When power fails, a pin drops beside the motor shaft of a robot's wrist joint and must catch a part on that shaft, which may be turning at 3,030 rpm, within 1° of joint movement behind a 101:1 gear once the pin is down. The part sits loose on the 18 mm shaft between two keyed friction washers, 24 mm across with a friction of 0.35, pressed by 50 N, and must slip at 0.3 to 0.45 N m; the pin's axis stands 20.5 mm from the shaft's, its 4.95 mm shank always stays there, and only its 10 mm collar moves into the path, from 2 mm above the washer on which the part lies. A stop from full speed puts an estimated 560 N on the pin, the space is dry and closed, and the yearly need is 9,000.

One degree at the joint is 101° at the motor. Three arms would allow 120°, so I use four: 90° / 101 = 0.89°.

The arms end at 17.5 mm radius. They pass the lifted pin's shank by 0.5 mm, and the dropped collar overlaps them by 2 mm. At 1.5 mm thick they run 0.5 mm under the lifted collar. The 18.2 mm hole turns freely on the shaft, and the ring round it lies between the washers: 2 × 0.35 × 50 × 0.0106 m = 0.37 N m, inside the slip band.

The strike is a matter of energy, so the part should give. Each arm tapers to 2 mm at its tip, and the ring between arms is only 2.5 mm wide, so that both spring together. I estimate 750 MPa, still to be tested, which calls for hard spring steel strip that yields near 1,300 MPa.

The shape is flat and 1.5 mm thick, so it is blanked in one stroke. The arm roots are rounded by 2 mm and the tips by 0.8 mm.

The model, in CadQuery:

```python
"""Wrist brake star."""

import math
import cadquery as cq


class Small:
    end_r = 9
    pin_r, star_root, star_waist = 20.5, (12.5, 1.8, 2), (12, 8)  # an arm's root: radius, half width, fillet; the ring between two arms: radius, fillet


STAR_T, STAR_ARMS = 1.5, 4
STAR_TIP_W, STAR_TIP_R, STAR_WAIST_ANGLE, STAR_CLEAR = 2, 0.8, 30, 0.5  # the tips pass the lifted pin's shank by STAR_CLEAR
BUSH_BORE = 5
j = Small
j.star_r = j.pin_r - BUSH_BORE / 2 - STAR_CLEAR


def polar(r, degrees):
    return (r * math.cos(math.radians(degrees)), r * math.sin(math.radians(degrees)))


def spaced(count, start=0.0):
    return [start + 360 * k / count for k in range(count)]


def star_outline(j):
    """Tapered arms on a slender ring, which spring together when an arm strikes the pin. From full speed the wrist star puts
    an estimated 560 N on the pin and about 750 MPa in strip that yields near 1300."""
    half = [(j.star_r, STAR_TIP_W / 2, STAR_TIP_R), j.star_root, (*polar(j.star_waist[0], STAR_WAIST_ANGLE), j.star_waist[1])]
    arm = [(x, -y, size) for x, y, size in half[::-1]] + half
    return [(*polar(math.hypot(x, y), angle + math.degrees(math.atan2(y, x))), size) for angle in spaced(STAR_ARMS, 180 / STAR_ARMS) for x, y, size in arm]


points = star_outline(j)
star = cq.Workplane("XY").polyline([(x, y) for x, y, size in points]).close().extrude(STAR_T)

# round the tips, then the roots, then the waists
for x, y, size in points[3:6]:
    r = math.hypot(x, y)
    star = (
        star.edges("|Z")
        .filter(lambda e: abs(math.hypot(e.Center().x, e.Center().y) - r) < 1e-3)
        .fillet(size)
    )

bore = cq.Workplane("XY").circle(j.end_r + 0.1).extrude(STAR_T)
result = star.cut(bore)
```
